The clamps of a transformer core are steel channels, and they are lifted by eye bolts in one flange. Ribs inside the channel must keep that flange from bending, and must stiffen the web near the clamp studs.

- The channel is 250 mm high and 85 mm deep, of 8 mm plate, with an inside bend radius of 10 mm.
- An M30 eye bolt stands in one flange and a tie rod in the other, on one axis 51 mm from the outer face of the web. A rib is centred 45 mm to each side of that axis. The nut inside has a 56 mm washer.
- The sling pulls with 13.5 kN, 30° from the vertical, at the middle of the eye, 55 mm above the flange.
- One more rib stands near each end of the channel, 35 mm from the studs.
- In one clamp a cable bundle, at most 8.6 mm thick, runs through the ribs 25 mm from the web's inner face and 50 mm off mid-height. Its grommet needs a 16 mm hole.
- All ribs should be alike: 2400 a year.

Without ribs the eye bolt would bend the flange. The upright pull is 13.5 × cos 30° = 11.7 kN, 33 mm from the bend, or 386 N·m. Over about 120 mm of 8 mm plate that gives some 300 MPa, above the 235 MPa at which mild steel yields.

A pair of ribs ties both flanges together and leads the pull to the tie rod. At the cable hole a rib has (70 - 16) × 8 = 432 mm², so its half of the upright pull makes only 14 MPa. The slant of the sling adds to this: it tips the bolt with 13.5 × sin 30° × 59 = 398 N·m about the middle of the flange's thickness. If all of that acted along the channel, it would put 398 / 0.09 = 4400 N more on one rib, or 10 MPa. If all of it acted toward the web, it would bend each rib edgewise with 199 N·m, or some 49 MPa where it meets the flange, as the cut corner leaves only 55 mm there. Even all together, 73 MPa is less than a third of the yield strength.

Each rib is a flat plate, laser cut from 8 mm mild steel like the channel, and welded in.

- **Height:** 233 mm, 1 mm less than the room between the flanges, so that it slides in.
- **Depth:** 70 mm from the web, which takes it 27 mm past the axis of the bolt.
- **Corners:** the two at the web are cut off by 15 mm to clear the bends.
- **Hole:** every rib has the 16 mm hole, though few need it, so there is only one part to cut and store.

The part in build123d (millimetres):

```python
"""Clamp rib. A pair leads the pull of an eye bolt to the tie rod below it; one at each end of the clamp stiffens the web beside the studs."""

from build123d import *

CLAMP_H = 250
CLAMP_T = 8
RIB_W = 70
RIB_SNIPE = 15
RIB_PLAY = 1
WIRE_OUT = 25
WIRE_DROP = 50
GROMMET_D = 16


def pierce(points, size, plane=Plane.XY, reach=30, square=False):
    """Cuts round or square holes at points of a plane, so far to each side of it."""
    with BuildSketch(plane, mode=Mode.PRIVATE) as holes:
        with Locations(*points):
            Rectangle(size, size) if square else Circle(size / 2)
    extrude(holes.sketch, reach, both=True, mode=Mode.SUBTRACT)


with BuildPart() as part:
    with BuildSketch() as rib:
        Rectangle(RIB_W, CLAMP_H - 2 * CLAMP_T - RIB_PLAY, align=(Align.MIN, Align.CENTER))
        chamfer(rib.vertices().group_by(Axis.X)[0], RIB_SNIPE)
    extrude(amount=CLAMP_T / 2, both=True)
    pierce([(WIRE_OUT, -WIRE_DROP)], GROMMET_D)

result = part.part
```
